Last gear and output shaft of a steering servo, on one axis; z = 0 is the case seam.

- Driven by an 8-tooth acetal pinion, module 0.5, 25°, shift +0.1, 7.0 mm away, from z = 4.1 to 8.3. Ratio 2.5.
- Upper bearing: 6.05 mm bore, z = 8.55 to 10.3.
- Below: the potentiometer's 1.5 mm steel shaft, which must turn with it and runs in a bearing that ends at z = 0.7. Tip at z = 8.5, flat 1.15 across over the top 1.5 mm, facing the pinion at mid-travel. Another gear's hub tops out at 4.35.
- Stop track in the ceiling: 220° long, centred on the side away from the pinion, radius 3.7 to 5.5, up to z = 9.3. Travel between stops 190°.
- The car's arm: 5.9 mm spline, 46 teeth, 60° serrations, about 4 mm long, shaft end at z = 14.3, 2 mm tapping screw.

Torque 0.16 N m at stall, when the steering link, 10 mm out on the arm, also pulls the shaft sideways with 16 N; fitting push 50 N. Damp air to 50 °C, with greased teeth. 200,000 a year.

A 2.5 ratio on 8 teeth gives 20, with a pitch radius of 5.0 mm, so stall loads the teeth with 32 N. A 3.8 mm face keeps the root near 42 MPa in PA6, which also runs well on an acetal pinion and takes a tapping screw. Nylon swells, so a profile shift of −0.2 leaves 0.12 mm between its tips and the pinion's roots.

Wheel, journal, spline and stop lug are moulded in one piece, parted at the top of the wheel. The track is 220° long and the travel 190°, so the lug spans 30°.

The socket is 4.0 mm deep. As moulded, it grips the steel shaft all round with 0.015 mm of interference and keys on the flat; its floor stops on the tip. Damp air that swells the nylon by 1% opens the 1.485 mm bore by 0.015 mm and ends the round grip; the key, pressed onto the flat by 0.04 mm, then still holds by 0.03 mm. The screw hole is 5.0 mm deep, which leaves 0.8 mm between the two. Pockets 2.4 mm deep thin the wheel from below, and the spokes between them carry three gates.

The model, in build123d:

```python
"""Output gear."""

from collections import namedtuple
from functools import cache
from math import acos, cos, degrees, pi, radians, sin, tan
from build123d import *

DRAFT = 0.5
SLOPE = tan(radians(DRAFT))
PLAY = 0.15  # between the stop lug and the inner wall of its track
END_PLAY = 0.2  # along the axes
HAIR = 0.05  # the countersink ends this far inside the screw hole
DECK_Z = -0.8
Mesh = namedtuple("Mesh", "module pinion wheel pressure_angle pinion_shift wheel_shift addendum dedendum face")
MESHES = [
    Mesh(0.3, 7, 35, 20, 0.4, -0.4, 0.9, 1.25, 0.8),
    Mesh(0.3, 11, 36, 20, 0.25, -0.55, 0.95, 1.25, 1.1),
    Mesh(0.4, 9, 26, 25, 0.2, -0.2, 0.95, 1.15, 1.9),
    Mesh(0.5, 8, 20, 25, 0.1, -0.2, 1.0, 1.15, 3.8),
]
BACKLASH = 0.03  # half off each gear
PAD_H = 0.3
WHEEL_GAP = 0.4
HUB_H = 0.1
GEAR_Z = [DECK_Z + PAD_H + sum(mesh.face + WHEEL_GAP for mesh in MESHES[:k]) for k in range(4)]  # underside of each gear
BORE_CHAMFER = 0.15
GATES, GATE_D, GATE_CIRCLE_R, GATE_WELL_D, GATE_WELL_DEPTH = 3, 0.6, 2.6, 1.3, 0.15  # pin gates break off in wells under each wheel
SHAFT_D, SHAFT_TOP, SHAFT_ROUND = 5.9, 14.3, 0.6
SPLINE_TEETH, SPLINE_DEPTH, SPLINE_LAND, SPLINE_L, SPLINE_RELIEF = 46, 0.25, 0.05, 3.9, 0.02
HORN_HOLE_D, HORN_HOLE_DEPTH, HORN_SINK_D = 1.7, 5.0, 3.0
COLLAR_D = 7.4
LUG_R = 5.3
LUG_ANGLE = 30
TRACK_Z = 9.3
POCKET_INNER_D, POCKET_OUTER_D, POCKET_DEPTH, SPOKE_W = 4.2, 6.4, 2.4, 1.6
SOCKET_DEPTH, SOCKET_PRESS, KEY_PRESS = 4.0, 0.015, 0.04  # at stall the socket bears 73 N mm of tilt, at 25 MPa
POT_SHAFT_D, POT_SHAFT_FLAT, POT_FLAT_L = 1.5, 1.15, 1.5
UP = (Align.CENTER, Align.CENTER, Align.MIN)
DOWN = (Align.CENTER, Align.CENTER, Align.MAX)


def polar(radius, angle):
    return radius * cos(radians(angle)), radius * sin(radians(angle))


def level(z):
    return Plane.XY.offset(z)


def sector(radius, half_angle, z, x=0.0):
    """A slice of a circle about (x, 0), centred on -x."""
    with BuildSketch(Plane((x, 0, z))) as plan:
        with BuildLine():
            arc = CenterArc((0, 0), radius, 180 - half_angle, 2 * half_angle)
            Polyline(arc @ 1, (0, 0), arc @ 0)
        make_face()
    return plan.sketch


def teeth(mesh, count, shift, addendum, z):
    """Involute spur teeth with round roots; one tooth lies on +x."""
    module, alpha, thinning = mesh.module, radians(mesh.pressure_angle), BACKLASH / 2 / mesh.module
    pitch_r = module * count / 2
    base_r, tip_r, root_r = pitch_r * cos(alpha), pitch_r + module * (addendum + shift), pitch_r - module * (mesh.dedendum - shift)
    start_r = max(base_r, root_r + 0.25 * module)

    def half_tooth(r):
        roll = acos(base_r / r)
        return degrees((pi / 2 + 2 * shift * tan(alpha) - thinning) / count + tan(alpha) - alpha - tan(roll) + roll)

    radii = [start_r + (tip_r - start_r) * (k / 4) ** 1.5 for k in range(5)]
    step = 360 / count
    with BuildSketch(level(z)) as plan:
        with BuildLine():
            for angle in (k * step for k in range(count)):
                rising = [polar(r, angle - half_tooth(r)) for r in radii]
                falling = [polar(r, angle + half_tooth(r)) for r in reversed(radii)]
                Spline(rising)
                ThreePointArc(rising[-1], polar(tip_r, angle), falling[0])
                Spline(falling)
                ThreePointArc(falling[-1], polar(root_r, angle + step / 2), polar(start_r, angle + step - half_tooth(start_r)))
        make_face()
    return plan.sketch


def wheel_teeth(mesh):
    """A gap lies on +x, to take the tooth of the pinion."""
    return teeth(mesh, mesh.wheel, mesh.wheel_shift, 1, 0).rotate(Axis.Z, 180 / mesh.wheel)


def gate_wells():
    """The wells in the underside of a wheel, clear of its bore and thrust face, each round the stump of a gate"""
    with BuildPart() as wells:
        with PolarLocations(GATE_CIRCLE_R, GATES):
            Cone(GATE_WELL_D / 2, GATE_WELL_D / 2 - GATE_WELL_DEPTH, GATE_WELL_DEPTH, align=UP)
            with Locations((0, 0, GATE_WELL_DEPTH)):
                Cylinder(GATE_D / 2, GATE_WELL_DEPTH / 2, align=DOWN, mode=Mode.SUBTRACT)
    return wells.part


def serrations():
    """The section of the spline: straight flanks, with a land on each crest and in each root."""
    step, crest_r = 360 / SPLINE_TEETH, SHAFT_D / 2 - SPLINE_RELIEF
    root_r, land = crest_r - SPLINE_DEPTH, degrees(SPLINE_LAND / 2 / crest_r)
    tooth = [(crest_r, -land), (crest_r, land), (root_r, step / 2 - land), (root_r, step / 2 + land)]
    with BuildSketch() as plan:
        Polygon(*[polar(r, k * step + angle) for k in range(SPLINE_TEETH) for r, angle in tooth], align=None)
    return plan.sketch


def flatted(diameter, across, z):
    """A round shaft's section with one flat."""
    with BuildSketch(level(z)) as plan:
        Circle(diameter / 2)
        with Locations((across - diameter / 2, 0)):
            Rectangle(diameter, diameter, align=(Align.MIN, Align.CENTER), mode=Mode.SUBTRACT)
    return plan.sketch


@cache
def make_output_gear():
    """The origin lies under the wheel."""
    wheel_top, top = MESHES[3].face, SHAFT_TOP - GEAR_Z[3]
    socket_d, key_z = POT_SHAFT_D - SOCKET_PRESS, SOCKET_DEPTH - POT_FLAT_L + END_PLAY
    wells = gate_wells()
    with BuildPart() as gear:
        # journal and serrated end
        with Locations((0, 0, wheel_top)):
            Cylinder(SHAFT_D / 2, top - wheel_top, align=UP)
        fillet(gear.edges().group_by(Axis.Z)[-1], SHAFT_ROUND)
        with BuildSketch(level(top - SPLINE_L)):
            Circle(SHAFT_D)
            add(serrations(), mode=Mode.SUBTRACT)
        extrude(amount=SPLINE_L, mode=Mode.SUBTRACT)
        with Locations((0, 0, top)):
            Cone(HORN_HOLE_D / 2 - HORN_HOLE_DEPTH * SLOPE, HORN_HOLE_D / 2, HORN_HOLE_DEPTH, align=DOWN, mode=Mode.SUBTRACT)
            Cone(HORN_HOLE_D / 2 - HAIR, HORN_SINK_D / 2, SHAFT_ROUND, align=DOWN, mode=Mode.SUBTRACT)
        # wheel with thrust collar and stop lug, cored from below between the spokes that carry its gates
        extrude(wheel_teeth(MESHES[3]), wheel_top)
        with Locations((0, 0, wheel_top)):
            Cylinder(COLLAR_D / 2, HUB_H, align=UP)
        with BuildSketch(level(wheel_top)):
            add(sector(LUG_R, LUG_ANGLE / 2, 0))
            Circle(COLLAR_D / 2 + PLAY, mode=Mode.SUBTRACT)
        extrude(amount=TRACK_Z - END_PLAY - GEAR_Z[3] - wheel_top)
        with BuildSketch():
            Circle(POCKET_OUTER_D / 2)
            Circle(POCKET_INNER_D / 2, mode=Mode.SUBTRACT)
            with PolarLocations(GATE_CIRCLE_R, GATES):
                Rectangle(POCKET_INNER_D, SPOKE_W, mode=Mode.SUBTRACT)
        extrude(amount=POCKET_DEPTH, mode=Mode.SUBTRACT)
        add(wells, mode=Mode.SUBTRACT)
        # the socket grips the potentiometer shaft all round, and keys on the flat at its tip
        Cylinder(socket_d / 2, key_z, align=UP, mode=Mode.SUBTRACT)
        extrude(flatted(socket_d, POT_SHAFT_FLAT - KEY_PRESS, key_z), SOCKET_DEPTH - key_z, mode=Mode.SUBTRACT)
        Cone(socket_d / 2 + BORE_CHAMFER, socket_d / 2, BORE_CHAMFER, align=UP, mode=Mode.SUBTRACT)
    return gear.part


result = make_output_gear()
```
